Spray and hose water must stay out of the electronics bay of a crop-spraying drone, and this seal closes the joint between its canopy and the deck plate. The deck's edge has eight straight sides 216 mm from the centre and, between them, eight lobes 44 mm wide that reach 248 mm. The canopy's rim follows that edge, lying from 1.0 to 2.6 mm inside it, and four posts stop it 2.9 mm above the deck. On each lobe a screw head 7.6 mm across sits at radius 240 mm. The canopy comes off at every battery change, held by four thumb screws that rely on the seal's push to stay tight. Twenty are needed a year.

A soft seal suits a thin plastic rim held at only four points, so this is closed-cell foam, cut from 4 mm sheet as one closed ring. Open-cell foam would soak up water and let it through. A single piece has no joints to leak. It is glued to the deck, where it stays in place each time the canopy is lifted.

At the 2.9 mm gap the foam is squeezed by 1.1 mm, or 28 %. That takes up unevenness in the rim and keeps the thumb screws under load.

The band is 4 mm wide and begins 0.2 mm inside the deck's edge. The rim therefore lands with 0.8 mm of foam outside it and about 1.6 mm inside. A wider band would foul the screws: on the lobes its inner edge lies at 248 - 4.2 = 243.8 mm, exactly where the heads end.

The part in CadQuery (millimetres):

```python
"""Canopy gasket."""

import cadquery as cq
from math import cos, radians, sin, tan

ARMS = 8
ARM_STEP = 360 / ARMS
HUB_WALL_R, LOBE_R, LOBE_W, FLARE = 216, 248, 44, 40
GASKET_T = 4
GASKET_W = 4
GASKET_INSET = 0.2


def turned(x, y, angle):
    """The point x, y turned about the origin."""
    a = radians(angle)
    return x * cos(a) - y * sin(a), x * sin(a) + y * cos(a)


LOBE_CORNER = turned(LOBE_R, -LOBE_W / 2, ARM_STEP / 2)
WALL_HALF = LOBE_CORNER[1] - (LOBE_CORNER[0] - HUB_WALL_R) / tan(radians(FLARE))


def hub_outline(inset):
    """Eight flat walls, with a lobe for each arm between them."""
    side = [(LOBE_CORNER[0], -LOBE_CORNER[1]), (HUB_WALL_R, -WALL_HALF), (HUB_WALL_R, WALL_HALF), LOBE_CORNER]
    return (
        cq.Workplane("XY")
        .polyline([turned(x, y, ARM_STEP * k) for k in range(ARMS) for x, y in side])
        .close()
        .offset2D(-inset, "intersection")
    )


gasket = (
    hub_outline(GASKET_INSET)
    .extrude(GASKET_T)
    .cut(hub_outline(GASKET_INSET + GASKET_W).extrude(GASKET_T))
)

result = gasket
```
